The battery hatch of a survey drone needs a seal against showers and dew. The body below is vented, so it need not be airtight.

The hatch has a groove in its underside, 4 mm wide and 2.3 mm deep. The groove's outer edge runs 4 mm inside the hatch outline, which is 222 mm wide and 314 mm long, with straight sides to 124 mm from the centre and arched ends. When shut, the hatch's underside floats 0.5 mm above a flat painted rim. Two light snap catches hold it down, so the seal should push with no more than 40 N in all. It stays with the hatch when that is lifted off, at every battery change. We build 120 a year.

Low force decides this part. The seal runs about 930 mm round the hatch, so even a modest pressure adds up against two small catches. I choose extra soft EPDM sponge, ASTM D1056 grade 2A0, which also stands weather.

The room from groove floor to rim is 2.3 + 0.5 = 2.8 mm. A 4 mm sheet is squeezed by 1.2 mm, or 30%, enough to follow small errors of a printed frame and a formed roof. The strip is 3.2 mm wide, 0.4 mm clear of each groove wall, so it can spread as it is pressed. Its area is 930 x 3.2, about 3,000 mm²; at some 10 kPa it pushes with 30 N. The grade alone doesn't secure this: it allows up to 2 psi, some 14 kPa, at 25% squeeze, which makes 42 N, and more at 30%. So the order must also ask for sponge that presses with no more than 13 kPa at 30%, which keeps the seal to 39 N.

It is laser-cut as one closed ring, so there is no joint to leak or peel, and glued into the groove.

CAD program (OpenSCAD, mm):

```openscad
// Hatch gasket. Extra soft EPDM sponge, ASTM D1056 2A0: it presses with some 30 N. It keeps rain off the packs; the body itself is vented, not sealed.

$fn = 96;

HATCH_FOOT = [111, 124, 157];  // half width, corner height, tip height
GASKET_OUT = 4;
GASKET_IN = 8;
GASKET_T = 4;

// Straight sides, arched ends and rounded corners.
module hatch_outline(sizes, inset = 0, radius = 3) {
    half = sizes[0];
    corner = sizes[1];
    tip = sizes[2];
    rise = tip - corner;
    arch = (half * half + rise * rise) / (2 * rise);
    core = inset + radius;

    offset(r = radius)
        intersection() {
            square([2 * (half - core), 2 * tip], center = true);
            intersection_for(s = [1, -1])
                translate([0, s * (tip - arch)])
                    circle(r = arch - core, $fn = 720);
        }
}

linear_extrude(height = GASKET_T)
    difference() {
        hatch_outline(HATCH_FOOT, GASKET_OUT + 0.4);
        hatch_outline(HATCH_FOOT, GASKET_IN - 0.4);
    }
```
